This is the rear half of the cover round a delivery robot's base. From the base's axis and the floor, it meets the front half at y = 0 on a 260 mm radius that leans in from 280 mm height to 252.5 mm at 330 mm. M4 screws hold it at x ±176, y 152, under a plate at 85 mm and on one at 204 mm. A deck of 245.6 mm radius has its underside at 327 mm. The cover ends 43.5 mm above the floor, round rear castors that swing out to a 245 mm radius. The battery slides out rearward, 162 mm wide over its ears, from 90 to 168 mm height; its lid has M4 screws at x ±93, 100 and 160 mm high. At 240 mm sit M16 units at x -86, 0, 46 and 86, and a 23 mm rocker at -46. A floor sensor at x 22, y 215, 222 mm high, looks out 25° downward. Electronics inside need air, and luggage knocks the outside. 2,000 a year.

A curved shell with this many openings, 2,000 times a year, is a moulding. I use PC-ABS for knocks, with 3 mm walls, and draw it straight rearward so that hatch, vents and switch holes need no slides.

Nuts and a lid don't seat on a curve, so the back has a flat land at y = 234, 208 mm wide and 192 mm high. The 166 x 84 mm hatch clears the battery's ears by 2 mm each side. Four bosses beside it take heat-set M4 inserts, because the lid comes off often. These bosses narrow by 0.6° toward their inner ends, from 9.94 mm at the wall to 9.85 mm, and so leave the core. Bosses that widen by as much catch on it, by 0.04 mm a side over the 4 mm that they stand in from the wall.

Fifteen slots of 13 x 3 mm above the hatch let air through. A 10 x 12 mm window at 214 mm height lies on the floor sensor's slanted line of sight.

Four tabs reach in to the two plates. Their slots open forward, so the skirt slides under loosened screw heads. Tabs taper from root to tip to leave the mould. Four ledges end 0.5 mm below the deck and catch its rim if someone leans on it.

The model, in CadQuery:

```python
"""Rear skirt."""

import math
import cadquery as cq

SIDES = (-1, 1)
WALL = 3
THIN_WALL = 2.5
DRAFT = 1
SEAM = 0.4
CLEAR = {3: 3.4, 4: 4.5, 5: 5.5, 6: 6.6}  # ISO 273 clearance holes
INSERT_HOLE, INSERT_L, INSERT_BOSS = 5, 6, 10  # M4 heat-set inserts
BASE_R, SKIRT_MOUTH_R, SHOULDER_R = 260, 246, 252.5
SKIRT_Z, SKIRT_RIM_Z, CREASE_Z, DECK_Z = 41, 43.5, 280, 330
SKIRT_FOOT_ROUND, SKIRT_TOP_ROUND = 22, 10
SKIRT_TAB, SKIRT_TAB_W, SKIRT_TAB_T = (176, 152), 24, (THIN_WALL - 0.08, THIN_WALL + 0.6)
DECK_LEDGES, LEDGE_T, LEDGE_Z = [(128, 198), (214, 96)], (1.4, 2.7), DECK_Z - WALL - 1.2
SERVICE_Y, SERVICE_W, SERVICE_H, SERVICE_Z = 234, 208, 192, 172  # flat land at the rear
CONTROL_Z, SONAR_X, SWITCH_X = 240, 86, 46
BUTTON_HOLE = 16.2
ROCKER_HOLE = 23
VENT_Z, VENT_PITCH, VENTS = 192, 8, 15
HATCH_W, HATCH_H, HATCH_Z = 166, 84, 130
LID_SCREW = (93, 30)
BASE_PLATE_Z = 85
PLATE_T = 4
UPRIGHT_L = 111
BASE_TOP = BASE_PLATE_Z + PLATE_T
FRAME_Z = BASE_TOP + UPRIGHT_L
FRAME_TOP = FRAME_Z + PLATE_T
DROP_TILT = 25
DROP_WINDOW = (10, 12)
REAR_DROP = (22, 200)
REAR_DROP_TAB = (16, 33, 19)


def tan(degrees):
    return math.tan(math.radians(degrees))


def polar(r, degrees):
    return r * math.cos(math.radians(degrees)), r * math.sin(math.radians(degrees))


def pair(x, y):
    return [(-x, y), (x, y)]


def four(x, y, centre=(0, 0)):
    return [(centre[0] + i * x, centre[1] + j * y) for j in SIDES for i in SIDES]


def block(at, w, h, r, depth, draft=0):
    """A block with round corners that runs toward -y from that point and narrows with the draft."""
    outline = cq.Sketch().rect(w, h).vertices().fillet(r).reset()
    return cq.Workplane("XZ", origin=at).placeSketch(outline).extrude(depth, taper=draft)


def base_body(inset=0):
    return (
        cq.Workplane("XZ")
        .polyline([
            (0, SKIRT_Z + inset),
            (BASE_R - inset, SKIRT_Z + inset),
            (BASE_R - inset, CREASE_Z),
            (SHOULDER_R - 0.9 * inset, DECK_Z - inset),
            (0, DECK_Z - inset),
        ])
        .close()
        .revolve(360, (0, 0, 0), (0, 1, 0))
        .faces("<Z").edges("%CIRCLE").fillet(SKIRT_FOOT_ROUND - inset)
        .faces(">Z").edges("%CIRCLE").fillet(SKIRT_TOP_ROUND - inset)
    )


def rear_base_body(inset=0):
    depth = BASE_R + 4 - SERVICE_Y + inset
    more = 2 * inset + 2 * depth * tan(2 * DRAFT)
    return base_body(inset).cut(
        block((0, BASE_R + 4, SERVICE_Z), SERVICE_W + more, SERVICE_H + more, 12 + inset, depth, 2 * DRAFT)
    )


run_y, run_z = polar(1, 90 - DROP_TILT)
REAR_DROP_PLACE = (
    REAR_DROP[0],
    REAR_DROP[1] + 2 * PLATE_T * run_z + REAR_DROP_TAB[2] * run_y,
    2 * PLATE_T * (1 - run_y) + REAR_DROP_TAB[2] * run_z,
)  # on the frame plate
DROP_WINDOW_Z = FRAME_Z + REAR_DROP_PLACE[2] - (SERVICE_Y - WALL / 2 - REAR_DROP_PLACE[1]) * tan(DROP_TILT)


def skirt_tabs():
    """Four slotted tabs that reach the two plates and four ledges under the deck's rim."""
    tabs = cq.Workplane()
    for side in SIDES:
        for (x, y), seat, up in [(SKIRT_TAB, BASE_PLATE_Z, -1), (SKIRT_TAB, FRAME_TOP, 1), *[(ledge, LEDGE_Z, 0) for ledge in DECK_LEDGES]]:
            tip, root = SKIRT_TAB_T if up else LEDGE_T
            tabs = tabs.union(
                cq.Workplane("XZ", origin=(side * x, y - 7, seat))
                .moveTo(0, up * tip / 2)
                .rect(SKIRT_TAB_W, tip)
                .workplane(offset=-62)
                .moveTo(0, up * root / 2)
                .rect(SKIRT_TAB_W + 8, root)
                .loft()
            )
    tabs = tabs.intersect(rear_base_body(WALL / 2))

    # Slots for M4 screws that open toward -y, so that a tab slides under the head
    r = CLEAR[4] / 2
    for x, y in pair(*SKIRT_TAB):
        tabs = tabs.cut(
            cq.Workplane("XY", origin=(x, y, 0))
            .moveTo(-r, 0)
            .lineTo(-r - 0.3, -10)
            .lineTo(r + 0.3, -10)
            .lineTo(r, 0)
            .threePointArc((0, r), (-r, 0))
            .close()
            .extrude(DECK_Z)
        )
    return tabs


def skirt_half():
    """The half of the base's skin toward +y, with its tabs and ledges."""
    mouths = (
        cq.Workplane("XY", origin=(0, 0, SKIRT_Z)).circle(SKIRT_MOUTH_R).extrude(10, both=True)
        .union(cq.Workplane("XY", origin=(0, 0, DECK_Z)).circle(SKIRT_MOUTH_R).extrude(10, both=True))
    )
    half = cq.Workplane("XY", origin=(0, SEAM / 2, SKIRT_RIM_Z)).box(
        3 * BASE_R, 2 * BASE_R, DECK_Z, centered=(True, False, False)
    )
    return rear_base_body().cut(rear_base_body(WALL)).cut(mouths).intersect(half).union(skirt_tabs())


land = cq.Workplane("XZ", origin=(0, SERVICE_Y, 0))
lid_screws = four(*LID_SCREW, (0, HATCH_Z))

skirt = (
    skirt_half()
    .copyWorkplane(land)
    # insert bosses: narrow toward the free end, to leave the core
    .pushPoints(lid_screws).circle(INSERT_BOSS / 2).extrude(INSERT_L + 1, taper=0.6)
    .copyWorkplane(land)
    .pushPoints(lid_screws).circle((INSERT_HOLE - 0.2) / 2).cutBlind(INSERT_L + 2, taper=0.6)
    .copyWorkplane(land)
    .pushPoints(lid_screws).circle(INSERT_HOLE / 2).cutBlind(INSERT_L)
    # controls
    .copyWorkplane(land)
    .pushPoints([(x, CONTROL_Z) for x in (-SONAR_X, 0, SWITCH_X, SONAR_X)])
    .circle(BUTTON_HOLE / 2).cutBlind(WALL)
    .copyWorkplane(land)
    .pushPoints([(-SWITCH_X, CONTROL_Z)]).circle(ROCKER_HOLE / 2).cutBlind(WALL)
    # vents
    .copyWorkplane(land)
    .pushPoints([((i - (VENTS - 1) / 2) * VENT_PITCH, VENT_Z) for i in range(VENTS)])
    .slot2D(13, 3, 90).cutBlind(WALL)
    # hatch and drop window
    .cut(block((0, SERVICE_Y, HATCH_Z), HATCH_W, HATCH_H, 4, WALL))
    .cut(block((REAR_DROP[0], SERVICE_Y, DROP_WINDOW_Z), *DROP_WINDOW, 3, WALL))
)

result = skirt
```
